At the front of our placement machine is a recess for the operator's feet, and its two side walls hang free at the bottom. Tie them together there with a part that also takes the kicks meant for the panel behind it.

The walls are 2 mm sheet with their inner faces 820 mm apart and their lower edges 98.5 mm above the floor. Each has one 5.5 mm hole, 111 mm above the floor and 262.5 mm behind the machine's front. The panel's face is 260 mm behind the front and starts 128 mm above the floor; the part should stand in front of that face and stay below the panel. The walls end 277 mm behind the front.

Count on a toe pushing with 500 N at mid-span. One per machine, 150 a year.

I take 25 mm square bar in mild steel, sawn to 820 mm. Each end is tapped M5, 12 mm deep, and drawn against a side wall by one screw, so the bar sets the distance between the walls.

With the holes where they are, the bar runs from 250 to 275 mm behind the front. It stands 10 mm ahead of the panel and meets the shoe first. Its underside is level with the walls' lower edges and its top stays 4.5 mm below the panel.

A 500 N push at mid-span gives 500 × 820 / 4 = 102 N·m. On a section modulus of 2,604 mm³ that is 39 MPa, and the bar bends by less than 1 mm. Powder coating keeps rust off where shoes bring in moisture.

The part in build123d (millimetres):

```python
"""Kick rail."""

import math
from typing import NamedTuple
from build123d import *

SIDES = (-1, 1)
CUT = Mode.SUBTRACT
HEAVY_SHEET = 2
SKIRT = 98.5
RECESS = 410
METRIC = {2: (0.4, 2.4, 3.8, 4.1, 1.5), 3: (0.5, 3.4, 5.5, 6.2, 2.5), 4: (0.7, 4.5, 7, 7.6, 3), 5: (0.8, 5.5, 8.5, 9.5, 4),
          6: (1, 6.6, 10, 11, 5), 8: (1.25, 9, 13, 14, 6), 12: (1.75, 13.5, 18, 20, 10)}
COARSE_HOLE = {4: 4.8}  # ISO 273, coarse


def across(half):
    return (-half, half)


def middle(span):
    return sum(span) / 2


def aimed(at, way):
    """A place whose z axis points along way."""
    return Plane(origin=at, z_dir=way).location


def block(x, y, z, mode=Mode.ADD):
    with Locations((middle(x), middle(y), middle(z))):
        Box(abs(x[1] - x[0]), abs(y[1] - y[0]), abs(z[1] - z[0]), mode=mode)


class Screws(NamedTuple):
    """A pattern of like screws. Each spot lies on the tapped face, z toward the head; grip is what lies under the head."""
    standard: str
    d: int
    length: int
    grip: float
    spots: list

    @property
    def size(self):
        return f"{self.standard} M{self.d}x{self.length}"

    def on(self, *places):
        return self._replace(spots=[place * spot for place in places for spot in self.spots])

    def within(self, place):
        return self.on(place.inverse())

    def hole(self, d, top, depth):
        with Locations(*[spot * Pos(0, 0, top) for spot in self.spots]):
            Cylinder(d / 2, depth, align=(Align.CENTER, Align.CENTER, Align.MAX), mode=CUT)

    def clear(self, sink=0):
        """Clearance holes, counterbored by sink."""
        self.hole(METRIC[self.d][1], self.grip, self.grip)
        if sink:
            self.hole(1.8 * self.d if self.standard == "JCIS10" else METRIC[self.d][3], self.grip + sink, sink)

    def clear_coarse(self):
        """Wider clearance holes, for the pitch error of a long row."""
        self.hole(COARSE_HOLE[self.d], self.grip, self.grip)

    def tap(self, depth=None):
        """Tapped holes of a given depth; without one, blind, with room past the tip and the drill's run-on."""
        pitch = METRIC[self.d][0]
        if not depth:
            depth = math.ceil(self.length - self.grip + 1.5 * pitch)
            self.hole(self.d - pitch, 0, depth + 3 * pitch)
        self.hole(self.d, 0, depth)

    def threads(self, depth):
        return [thread(False, self.d, spot.position, (spot * Pos(0, 0, -depth)).position) for spot in self.spots]


def caps(d, length, grip, head, points):
    return Screws("ISO4762", d, length, grip, [aimed(at, head) for at in points])


def thread(male, d, start, end, pitch=None):
    return {"male": male, "d": d, "pitch": pitch or METRIC[d][0], "from": list(start), "to": list(end)}


KICK_SCREWS = [caps(5, 12, HEAVY_SHEET, (s, 0, 0), [(s * RECESS, 262.5, 111)]) for s in SIDES]

with BuildPart() as p:
    block(across(RECESS), (250, 275), (SKIRT, SKIRT + 25))
    for screws in KICK_SCREWS:
        screws.tap()

result = p.part
```
